Design the duct around a survey boat's propeller; 60 a year. Datum: propeller axis at the duct's front edge; z aft, x up, in mm.
- The propeller is 76 in diameter. Its 42 mm hub ends at z 40, with screw heads to z 41.7.
- Four motor arms at 45, 135, 225 and 315 degrees end in feet 9 wide, reaching radius 43.9 and z 13. Each takes a radial M3 screw at z 8.
- Above, a flat bracket lies at x 51, with M3 screws at y ±9.5, z 17 and 36.
- A skid passes below at x -51; stay clear of it.
- Carry 39 N of thrust either way.
- Fair the flow behind the hub and keep fingers out from astern: no gap over 12.
- It lives in salt water, among weed and sand.

Duct, tail fairing and finger guard must stay concentric with a propeller that runs close to the wall, so I make them one piece. In a mould its vanes and hollow cone would draw fore and aft, but the radial screw holes and the insert holes would need five tool slides, too many for 60 a year. PA12 powder printing forms them all directly, and the material stands salt water.

The throat radius is 39 mm, 1 mm outside the blade tips. The outside radius is 48 mm, 3 mm clear of the skid. A full round lip guides water in from ahead or from the side.

Four vanes, 2.5 mm thick, carry the tail cone, which starts 1.8 mm behind the screw heads. A ring halfway across the outlet leaves gaps of about 8.5 mm.

The arm pockets are 9.3 mm wide and open forward, so the motor slides in. Radially the feet have only 0.1 mm a side, less than powder printing holds across 88 mm (about ±0.3 mm), so the pocket floors must be filed where a foot binds. A 30 mm square boss rises to x 51 with holes for four threaded inserts. Thrust tips it with 39 x 51/19/2 = 52 N per screw in the loaded pair.

The part in CadQuery (millimetres):

```python
"""Nozzle. Ring nozzle with its mounting boss; four vanes carry the tail cone and a ring that keeps fingers out."""

import cadquery as cq

PLAY = 0.3  # of the arm feet across the width of their pockets
NOZZLE_R, THROAT_R, NOZZLE_L, MOUNT_R = 48, 39, 52, 51
LIP_R, LIP_OUT, LIP_IN = 45.5, 5, 15  # crest of the inlet's lip, and how far aft it runs out on the outside and in the throat
HUB_R = 21
TAIL_ROOT = 43.5
TAIL_TIP = 80
ARM_ANGLES = (45, 135, 225, 315)
ARM_FOOT_R = 44
ARM_FOOT_W = 9
ARM_SCREW_Z = 8
ARM_SEAT = 13
MOUNT_SCREWS = [(y, z) for y in (-9.5, 9.5) for z in (17, 36)]
CLEAR = {3: 3.4, 4: 4.5, 5: 5.5, 6: 6.6}  # clearance holes by screw size

nozzle = (
    cq.Workplane("XZ")
    .moveTo(THROAT_R, LIP_IN)
    .bezier([(THROAT_R, LIP_IN), (THROAT_R, 0), (LIP_R, 0)])
    .bezier([(LIP_R, 0), (NOZZLE_R, 0), (NOZZLE_R, LIP_OUT)])
    .lineTo(NOZZLE_R, ARM_SEAT)
    .tangentArcPoint((THROAT_R + 3, NOZZLE_L), relative=False)
    .lineTo(THROAT_R + 1, NOZZLE_L)
    .lineTo(THROAT_R, NOZZLE_L - 12)
    .close()
    .revolve(360, (0, 0, 0), (0, 1, 0))
)

boss = (
    cq.Workplane("YZ", origin=(MOUNT_R, 0, sum(z for _, z in MOUNT_SCREWS) / 4))
    .rect(30, 30)
    .extrude(THROAT_R + 0.5 - MOUNT_R)
    .edges("|X")
    .fillet(5.5)
)

tail = (
    cq.Workplane("XZ")
    .moveTo(HUB_R, TAIL_ROOT)
    .lineTo(HUB_R, TAIL_ROOT + 3)
    .tangentArcPoint((1.5, TAIL_TIP), relative=False)
    .lineTo(0, TAIL_TIP)
    .lineTo(0, TAIL_TIP - 8)
    .lineTo(3, TAIL_TIP - 8)
    .lineTo(HUB_R - 4, TAIL_ROOT + 10)
    .lineTo(HUB_R - 2.5, TAIL_ROOT)
    .close()
    .revolve(360, (0, 0, 0), (0, 1, 0))
)

vane = (
    cq.Workplane("XZ")
    .polyline([
        (HUB_R - 2, TAIL_ROOT + 2),
        (THROAT_R + 1.5, NOZZLE_L - 10),
        (THROAT_R + 1.5, NOZZLE_L - 1),
        (HUB_R - 3, NOZZLE_L + 4),
    ])
    .close()
    .extrude(1.25, both=True)
)

ring = (
    cq.Workplane("XZ")
    .pushPoints([((HUB_R + THROAT_R + 1) / 2, NOZZLE_L - 2)])
    .slot2D(6, 2, 90)
    .revolve(360, (0, 0, 0), (0, 1, 0))
)

nozzle = nozzle.union(boss).union(tail)
for angle in (0, 90, 180, 270):
    nozzle = nozzle.union(vane.rotate((0, 0, 0), (0, 0, 1), angle))
nozzle = nozzle.union(ring)

arm_pockets = (
    cq.Workplane("XY")
    .polarArray(ARM_FOOT_R - 10, ARM_ANGLES[0], 360, len(ARM_ANGLES))
    .box(10, ARM_FOOT_W + PLAY, ARM_SEAT, centered=(False, True, False))
)
nozzle = nozzle.cut(arm_pockets)

screw_r = NOZZLE_R - 0.3
countersink = cq.Solid.makeCone(0, 4, 4, cq.Vector(screw_r - 3.4, 0, ARM_SCREW_Z), cq.Vector(1, 0, 0))
arm_screw = (
    cq.Workplane("YZ", origin=(screw_r, 0, ARM_SCREW_Z))
    .circle(CLEAR[3] / 2)
    .extrude(-6)
    .union(cq.Workplane(obj=countersink))
)
for angle in ARM_ANGLES:
    nozzle = nozzle.cut(arm_screw.rotate((0, 0, 0), (0, 0, 1), angle))

mount_inserts = cq.Workplane("YZ", origin=(MOUNT_R, 0, 0)).pushPoints(MOUNT_SCREWS).circle(2).extrude(-8)

result = nozzle.cut(mount_inserts)
```
